Under four of a drone's rotors a spray nozzle hangs on a thin laminate tube, 20 mm outside and 18 mm inside. The nozzle's shank stands in the tube's lower end, against a shoulder 22 mm across, and has a threaded M3 insert in its side, 7 mm above that end. A single M3 screw has to hold it there through the tube's 1 mm wall, against about 20 N and the knocks that a nozzle tip 80 mm further down picks up from crops. Design the part that keeps the screw from crushing or splitting the tube's end. It is always wet with spray; 800 are used each year.

A screw head pulled straight onto a 1 mm laminate wall would dent it, and a sideways knock on the nozzle could split the tube from its open end. A closed metal ring round the end deals with both: it spreads the head's pressure and holds the tube together.

The ring is 14 mm high, so with its lower face level with the tube's end, the screw passes at its middle. The bore is 20.1 mm and slides over the tube. The outside is 24 mm, which leaves a wall of just under 2 mm, enough to back the screw without much weight. A single 3.4 mm hole goes through one side only. The ring is the same either way up, so it can't be fitted wrongly.

It is bored and parted from 6061 bar on the lathe, then cross-drilled and anodised against the spray.

The part in build123d (millimetres):

```python
"""Nozzle collar; z = 0 is its middle, level with the screw and 7 mm above the tube's end."""

import math
from build123d import *

UP = (Align.CENTER, Align.CENTER, Align.MIN)
CLEAR = {3: 3.4, 4: 4.5, 5: 5.5}  # clearance holes
SKID_D = 20
COLLAR_D = 24
COLLAR_H = 14


def hole(at, way, d, depth, point=False):
    """A round hole from at, along way; with point, it ends in a drill's 140 degree cone."""
    with BuildPart(Plane(at, z_dir=way)) as tool:
        Cylinder(d / 2, depth, align=UP)
        if point:
            with Locations((0, 0, depth)):
                Cone(d / 2, 0, d / 2 * math.tan(math.radians(20)), align=UP)
    return tool.part


def turned(*outline):
    """A solid of revolution about z, from its (radius, height) outline."""
    with BuildPart() as piece:
        with BuildSketch(Plane.XZ):
            with BuildLine():
                Polyline(*outline, close=True)
            make_face()
        revolve(axis=Axis.Z)
    return piece.part


def ring(outer, inner, low, high):
    return turned((inner / 2, low), (outer / 2, low), (outer / 2, high), (inner / 2, high))


COLLAR_BORE = SKID_D + 0.1

with BuildPart() as collar:
    add(ring(COLLAR_D, COLLAR_BORE, -COLLAR_H / 2, COLLAR_H / 2))
    add(hole((0, 0, 0), (0, -1, 0), CLEAR[3], COLLAR_D), mode=Mode.SUBTRACT)

result = collar.part
```
